We need the measuring piston for a 10 µL pipette. It must sweep 10 µL in a 10 mm stroke, and the whole instrument may err by only 0.12 µL. The user's calibration shifts the stroke by a fixed length, so it cannot correct a wrong area.

Heights are from the piston's lower end, at rest. An O-ring, 1.1 mm bore and 1 mm cord, sits from 6.5 to 7.6 mm in a 2.75 mm gland and is already pressed when the piston is pushed in from above. Over it stands a guide with a 1.4 mm bore. The piston travels 13 mm down in a cylinder that narrows to 1.37 mm at 15.5 mm below its end.

A plastic head holds the piston from 104.5 mm to its top at 112 mm, and pulls it back up against about 1 N of seal drag. Silicone grease, laboratory air. 50,000 a year.

A diameter of 1.13 mm gives 1.003 mm², so 10 mm sweeps 10.03 µL. An error of 0.005 mm in diameter changes that by 0.9%, or 0.09 µL, most of the allowance. That calls for grinding.

I take straightened 316 stainless wire, cut it to 112 mm, and grind it centreless to one plain diameter. Polishing then spares the seal. The steel stands the damp air, and its stiffness keeps so thin a rod straight.

The lower end is eased to 0.6 mm over the first millimetre. It has to find its way through a ring that is already squeezed, and a sharp edge would cut the rubber. The plain rim of a 0.6 mm end face would be such an edge. The squeezed ring's hole is at most about 2.75 - 2 × 1 = 0.75 mm, which leaves 0.075 mm a side, while the guide lets the piston stand (1.4 - 1.13) / 2 = 0.135 mm off centre, so the rim can land on the rubber by 0.06 mm. It is therefore rounded to a radius of 0.2 mm and polished, and pushes the rubber aside.

Near the top, centred in the head's grip, a shallow groove is ground 0.15 mm deep. The head is moulded over it and locks there, which is ample for 1 N of drag and needs no thread or glue on a 1 mm wire.

The part in FreeCAD (millimetres):

```python
"""Piston. Ground wire"""

import FreeCAD as App
import Part
from FreeCAD import Vector

PISTON_D = 1.13
PISTON_L = 112
PISTON_GRIP = 7.5
PISTON_EASE = 0.15
PISTON_END_D = 0.6
PISTON_END_R = 0.2  # a sharp rim would cut the O-ring


def piston_lead():
    """The end is eased to enter the O-ring."""
    return [(PISTON_END_D / 2, 0), (PISTON_D / 2, 1)]


def piston_groove():
    """The head is moulded into it."""
    r, z = PISTON_D / 2, PISTON_L - PISTON_GRIP / 2
    return [(r, z - 1), (r - PISTON_EASE, z - 0.7), (r - PISTON_EASE, z + 0.7), (r, z + 1)]


points = [(0, 0), *piston_lead(), *piston_groove(), (PISTON_D / 2, PISTON_L), (0, PISTON_L), (0, 0)]
profile = Part.Face(Part.makePolygon([Vector(r, 0, z) for r, z in points]))
piston = profile.revolve(Vector(0, 0, 0), Vector(0, 0, 1), 360)
end_rim = [e for e in piston.Edges if e.BoundBox.ZMax < 0.01]

result = piston.makeFillet(PISTON_END_R, end_rim)
Part.show(result)
```
